Design the 150 mm long upper tool of a press brake, 400 a year, which folds mild steel up to 1.5 mm thick into an 85° V-die and must overbend to 87°. Measured from the nose on the bend line, the holder's underside sits 85 mm up and takes 18 kN behind a clamped tang, which is 13 mm wide and 30 mm high with its rear face 7 mm in front of the bend line; a safety lip needs a front groove 8 to 9 mm high and 3 mm deep, its upper wall at 98 mm. Behind the bend line, earlier flanges must swing clear when closing channels 25 mm wide with a 45 mm flange and 15 mm wide with a 35 mm flange; depth front to back is limited to 50 mm, the nose must resist wear, the body must not shatter, and equal tools butt against both ends.

At 85° the 45 mm flange reaches 16.3 mm in front of the bend line, so the throat wall stands at 22 mm. A 17 mm web in front of it gives 45 mm overall.

The blade below is confined by sheet on both sides. Its root is 7.1 mm thick and 23.5 mm off the load line: 6 × 120 × 23.5 / 7.1² = 336 MPa in bending. Quenched and tempered 42CrMo4 yields at 650 MPa or more and stays tough; only the lowest 4 mm is hardened, to 56 HRC.

The section is milled from flat bar, then ground where it fits. R5 throat corners suit a stock cutter and ease the notch at the root. The front flank stands 0.34 mm proud, and the tang's foot has a 0.2 mm relief, so the wheel runs out freely.

The shoulder's flat reaches 5 mm behind the bend line, which keeps the force inside the seat. The 8.5 mm groove runs the full length, so the tool slides in sideways.

The model, in FreeCAD:

```python
"""Punch."""

import FreeCAD as App
import Part
from FreeCAD import Vector
from math import radians, sin, tan

LENGTH = 150
HEIGHT = 85  # nose to shoulder
TIP_ANGLE = 85
NOSE_R = 0.6
TANG_W = 13
TANG_H = 30
BEND_LINE = 7  # behind the tang's rear face
SHOULDER_W = 13
GROOVE_DROP = 17  # from the tang's top to the wall that the punch hangs by
GROOVE_H = 8.5
GROOVE_DEPTH = 3
RELIEF_H, RELIEF_DEPTH = 4.5, 0.2  # the wheel runs out here, so that the holder's edge seats
SHOULDER_H = 10
WEB = 17
THROAT_DEPTH = 22  # from the bend line
THROAT_R = 5
ROOF_ANGLE = 30  # from level
FLOOR_ANGLE = 39  # from upright; 3.5° steeper than the front flank, so the blade thickens towards its root
FRONT_FLANK = 7  # ahead of the bend line
REAR_FLANK = 3  # behind it
FLANK_STEP = 0.5  # sets the ground front flank proud of the blade
STEP_RAMP = 0.5  # the step leans forward by this, and blends into the blade
LAND = 1  # blunts the edge above the rear flank
LEDGE_CHAMFER = 5
EDGE_CHAMFER = 1
END_CHAMFER = 0.3
TANG_REAR = -BEND_LINE
TANG_FRONT = TANG_REAR - TANG_W
REAR = TANG_REAR + SHOULDER_W
WALL = -THROAT_DEPTH
FRONT = WALL - WEB
TOP = HEIGHT + TANG_H
GROOVE_TOP = TOP - GROOVE_DROP
HALF_TIP = radians(TIP_ANGLE / 2)
APEX = (0, NOSE_R - NOSE_R / sin(HALF_TIP))
LAND_FOOT = (REAR_FLANK, APEX[1] + REAR_FLANK / tan(HALF_TIP))
LAND_TOP = (LAND_FOOT[0], LAND_FOOT[1] + LAND)
WALL_FOOT = (WALL, LAND_TOP[1] + (LAND_TOP[0] - WALL) / tan(radians(FLOOR_ANGLE)))
EAVE = (REAR, HEIGHT - SHOULDER_H)
WALL_TOP = (WALL, EAVE[1] - (REAR - WALL) * tan(radians(ROOF_ANGLE)))
STEP_FOOT = (-FRONT_FLANK, APEX[1] + FRONT_FLANK / tan(HALF_TIP))
STEP_TOP = (STEP_FOOT[0] - STEP_RAMP, STEP_FOOT[1] + FLANK_STEP + STEP_RAMP / tan(HALF_TIP))
KNEE = (FRONT, STEP_TOP[1] + (STEP_TOP[0] - FRONT) / tan(HALF_TIP))


def corners(shape, *places):
    """The shape's lengthwise edges at these places (x, z)."""
    middles = [Vector(x, 0, z) for x, z in places]
    return [e for e in shape.Edges
            if any(e.CenterOfMass.distanceToPoint(m) < 0.001 for m in middles)]


# Body, throat and blade
outline = [APEX, LAND_FOOT, LAND_TOP, WALL_FOOT, WALL_TOP, EAVE, (REAR, HEIGHT),
           (FRONT, HEIGHT), KNEE, STEP_TOP, STEP_FOOT, APEX]
profile = Part.makePolygon([Vector(x, -LENGTH / 2, z) for x, z in outline])
body = Part.Face(profile).extrude(Vector(0, LENGTH, 0))
body = body.makeFillet(NOSE_R, corners(body, APEX))
body = body.makeFillet(THROAT_R, corners(body, WALL_FOOT, WALL_TOP, STEP_TOP))
body = body.makeChamfer(LEDGE_CHAMFER, corners(body, (FRONT, HEIGHT)))
body = body.makeChamfer(EDGE_CHAMFER, corners(body, (REAR, HEIGHT)))

# Tang
tang = Part.makeBox(TANG_W, LENGTH, TANG_H, Vector(TANG_FRONT, -LENGTH / 2, HEIGHT))
tang = tang.makeChamfer(EDGE_CHAMFER, corners(tang, (TANG_FRONT, TOP), (TANG_REAR, TOP)))

# Safety groove
groove = Part.makeBox(GROOVE_DEPTH, LENGTH, GROOVE_H,
                      Vector(TANG_FRONT, -LENGTH / 2, GROOVE_TOP - GROOVE_H))

# Grinding relief at the foot of the tang's rear face
relief = Part.makeBox(RELIEF_DEPTH, LENGTH, RELIEF_H,
                      Vector(TANG_REAR - RELIEF_DEPTH, -LENGTH / 2, HEIGHT))

punch = body.fuse(tang.cut(groove).cut(relief)).removeSplitter()

# Edges broken round both ends
end_edges = [e for e in punch.Edges if abs(abs(e.CenterOfMass.y) - LENGTH / 2) < 0.001]
punch = punch.makeChamfer(END_CHAMFER, end_edges)

result = punch
Part.show(result)
```
